- 1,200 pieces a year, four to each robot, in pairs at two places on the upper arm.
- A pair grips a flexible cable conduit, 32 mm across, that climbs the arm. It must not slip when the elbow beyond pulls and pushes on it.
- The conduit already lies in place, with other fittings threaded on toward both ends, when the clamps are fitted.
- Each place is a machined aluminium pad about 80 × 28 mm with round ends. It has two M6 threads, 26.5 mm to each side of the conduit's axis.
- The grip has to last for years without retightening. The arm swings fast, in indoor air from 0 to 45 °C.

The conduit cannot be threaded through, so the clamp is split along its axis. Both halves are the same piece, which means one program and one spare. Each is a block of 70 × 28 × 22.5 mm, milled from acetal plate, soft enough not to cut the conduit.

The half bore has a radius of 15.5 mm. Closed, two halves make a 31 mm hole round a 32 mm conduit, and that squeeze is the grip. Over the bore 7 mm of material remain.

Screws tightened on acetal would slacken as it creeps. So the 8.2 mm holes take steel sleeves 40 mm long, which stand on the arm and carry the screw heads. At 8 mm outside and 6.4 mm inside, a sleeve has a section of only 18 mm². The usual 10 N m on an M6 screw of class 8.8 would press it with some 9 kN, or 500 MPa, and crush both the sleeve and the aluminium under it. So the screws are tightened to 3 N m, which gives about 2.7 kN and 150 MPa, and thread locker keeps them there. An 11 mm counterbore, 5.2 mm deep, leaves the sleeve 0.2 mm proud; the halves can part by that much, and 0.8 mm of squeeze is left. The lower half has the same counterbores, which are idle there: the price of having one shape.

The part in CadQuery (millimetres):

```python
"""Clamp half."""

import cadquery as cq

CONDUIT_D = 32
CLAMP_SCREWS = 53
CLAMP_HALF = (70, 28, 22.5)
CLAMP_BORE, CLAMP_SLEEVE, SLEEVE_PROUD = CONDUIT_D - 1, (6.4, 8, 40), 0.2  # the clamps squeeze the conduit; their screws bear on steel sleeves

length, width, height = CLAMP_HALF
head_depth = 2 * height - CLAMP_SLEEVE[2] + SLEEVE_PROUD

bore = cq.Workplane("XZ").circle(CLAMP_BORE / 2).extrude(width, both=True)

result = (
    cq.Workplane("XY")
    .box(length, width, height, centered=(True, True, False))
    .edges("|Y")
    .fillet(1)
    .cut(bore)
    .faces(">Z")
    .workplane(origin=(0, 0, 0))
    .pushPoints([(-CLAMP_SCREWS / 2, 0), (CLAMP_SCREWS / 2, 0)])
    .cboreHole(CLAMP_SLEEVE[1] + 0.2, 11, head_depth)
)
```
